A 0.40 kg battery pack is pushed up into a bay under a floor robot and must not rattle when the robot bumps over sills. Design the piece that takes up the play above it. The bay's flat roof is 38.5 by 134.7 mm, and the pack's top lies 2.0 mm below it. That top is flat for 18.6 mm across its middle, then falls away on both sides with a radius of 9.2 mm. An opening for the battery plug starts 58 mm from the roof's centre, towards one end, and must stay clear. The pack is changed by the user, so the piece stays in the bay. We need 60,000 a year.

The gap is only 2 mm and varies with the pack, so a soft pad suits it better than a rigid rib. I use 3 mm foam, which the pack squeezes by a third and which still presses if the gap grows by half a millimetre.

The pad is 30 mm wide. With 1 mm of squeeze the pack's rounded top touches it out to about 13.5 mm from the middle, so more width would do nothing. At 100 mm long it supports most of the pack and ends 8 mm before the plug's opening. It is glued to the roof and stays there when the pack comes out.

A steel-rule die cuts it from sheet in one stroke. The corners have a 3 mm radius, so they are less likely to peel.

The model, in CadQuery:

```python
"""Battery foam."""

import cadquery as cq

BATTERY_FOAM = (-15, 15, -50, 50)

x0, x1, y0, y1 = BATTERY_FOAM

result = (
    cq.Workplane("XY")
    .center((x0 + x1) / 2, (y0 + y1) / 2)
    .rect(x1 - x0, y1 - y0)
    .extrude(3)
    .edges("|Z")
    .fillet(3)
)
```
